What is wanted is a guide that steadies a valve's stem just below the handwheel. It sits in the top of a stainless tube, in a socket 39.5 mm across and 6 mm deep with a narrow ledge at the bottom; the bore below the ledge is 38.4 mm. The wheel's hub comes down to 4 mm above the tube's end. The 304 stem is 18 mm across and threaded here; it turns and travels 20 mm through the guide, and can lean on it with 560 N when someone pulls the wheel with one hand. Too much sway would bend the stem. The guide must come out again for work on a nut below it. 3,000 a year are needed, for damp surroundings with some grease.

Steel thread crests will rub in this bore, so the bush is brass C360, which doesn't gall on stainless and turns quickly from bar.

The bore is 18.2 mm: the stem runs free, but touches after 0.1 mm of sway to one side. The load on the bore is 560 / (18 × 6) = 5 MPa over the plain projected area, and a few times that on the thread's crests alone, which is low for a part turned by hand.

Outside it measures 39.57 mm, 0.07 more than the socket. That holds it by a press fit without screws or welding, and it can be drawn out again. A slight lead-in, 1 mm high, starts it straight.

At 6 mm long it rests on the ledge and ends flush with the tube, so it takes none of the gap under the hub. Bore and outside are turned in one chucking to keep them concentric.

CAD program (FreeCAD, mm):

```python
"""Sleeve cap."""

import FreeCAD as App
import Part
from FreeCAD import Vector

EDGE = 0.5
REGISTER_D = 39.4
STEM_D = 18
SOCKET_D = REGISTER_D + 0.1
SOCKET_L = 6
CAP_D, CAP_BORE = SOCKET_D + 0.07, STEM_D + 0.2  # the cap is a bush that steadies the stem under the wheel


def turned(*outline):
    """The solid of revolution about Z of an outline of (diameter, z)."""
    points = [Vector(d / 2, 0, z) for d, z in outline]
    face = Part.Face(Part.makePolygon(points + points[:1]))
    return face.revolve(Vector(0, 0, 0), Vector(0, 0, 1), 360)


result = turned((CAP_BORE, EDGE), (CAP_BORE + 2 * EDGE, 0), (CAP_D - EDGE, 0), (CAP_D, 2 * EDGE), (CAP_D, SOCKET_L), (CAP_BORE, SOCKET_L))
Part.show(result)
```
